One of two uprights that guide the lifting carriage of a pallet stacker. Datum: x from the post's front face, y inward from its outer face, z from the floor.
- Stands on a leg at z 75; a cap plate lies on it at z 2,130
- Backed by the frame's plate in front, up to z 1,288
- Two 85.5 mm carriage rollers run at x 55, y 22 to 47. Their axles end at y 18, side rollers reach y 12.4, and the carriage's cheek starts at y 55
- The rollers are 415 mm apart and press with 13.4 kN each, one forward and one back. The upper one travels from z 540 to 2,080
- On the outer face: cap, M10 at x 30 and 80, z 2,108; switch, M12x1 at x 84, z 1,950; cable clip, M5 at x 84, z 1,625
- On the front: guard, M5 at y 13, z 1,314 and 1,394
- Indoors; 150 a year

A rolled S355 mast channel already has the two tracks that the rollers need, so the post is sawn to 2,055 mm and only drilled and tapped. It is 110 mm deep and 50 wide with 12 mm walls. That leaves 86 mm between the flanges, 0.5 more than the roller, 6 mm from axle end to web and 5 mm from flange to cheek.

Above the frame's plate the rollers' couple is 13.4 kN x 0.415 m = 5.6 kN m. The section's modulus is 64 cm³, which gives 87 MPa. Under a roller, 22 mm from the web, the flange bends locally as well: about 140 MPa if 90 mm of its length shares the load.

The 12 mm web takes the threads for cap, switch and clip, so no nut stands in the rollers' way. The guard's M5 threads are blind, 7.5 mm deep, and don't break into the track. The tracks are masked for painting.

The part in CadQuery (millimetres):

```python
"""Near post, drawn where it stands in the truck: its front face is at x 16 and its outer face at y -275; z is from the floor."""

import math
import cadquery as cq


def corners(du, dv, u=0, v=0):
    """The corners of a rectangular hole pattern; two holes if one pitch is 0."""
    return sorted({(u + a * du / 2, v + b * dv / 2) for a in (-1, 1) for b in (-1, 1)})


PITCH = {5: 0.8}
PLATE = 12
BACK_X = 4
LEG_T = 60
LEG_Z = 15
LEG_TOP = LEG_Z + LEG_T
MAST_X, POST_DEEP, POST_W, POST_WALL, MAST_HALF, MAST_TOP = BACK_X + PLATE, 110, 50, 12, 275, 2130
MAST_MID = MAST_X + POST_DEEP / 2
POST_SWITCH_X, POST_SWITCH_Z, POST_CLIP_Z = 100, 1950, 1625
SHIELD_SCREWS = corners(524, 80, 0, 1354)
CAP_SCREWS = corners(50, 0, MAST_MID, 2108)


def tapped(size, length):
    """A thread of that length, in a hole that is drilled three pitches deeper."""
    pitch = PITCH[size]
    drill_r = (size - pitch) / 2
    depth = length + 3 * pitch
    tip = drill_r / math.tan(math.radians(59))
    return (
        cq.Workplane("XY")
        .polyline([(0, 0), (0, size / 2), (length, size / 2), (length, drill_r), (depth, drill_r), (depth + tip, 0)])
        .close()
        .revolve(360, (0, 0, 0), (1, 0, 0))
    )


def post():
    """A rolled mast channel, open toward the middle."""
    height = MAST_TOP - LEG_TOP
    channel = (
        cq.Workplane("XY", origin=(MAST_X, -MAST_HALF, LEG_TOP))
        .box(POST_DEEP, POST_W, height, centered=False)
        .cut(
            cq.Workplane("XY", origin=(MAST_X + POST_WALL, POST_WALL - MAST_HALF, LEG_TOP))
            .box(POST_DEEP - 2 * POST_WALL, POST_W, height, centered=False)
        )
    )

    outer_face = cq.Workplane("XZ", origin=(0, -MAST_HALF, 0))
    for size, points in (
        (12, [(POST_SWITCH_X, POST_SWITCH_Z)]),
        (5, [(POST_SWITCH_X, POST_CLIP_Z)]),
        (10, CAP_SCREWS),
    ):
        channel = channel.copyWorkplane(outer_face).pushPoints(points).hole(size, POST_WALL + 2)

    for y, z in SHIELD_SCREWS:
        if y < 0:
            channel = channel.cut(tapped(5, 7.5).translate((MAST_X, y, z)))
    return channel


result = post()
```
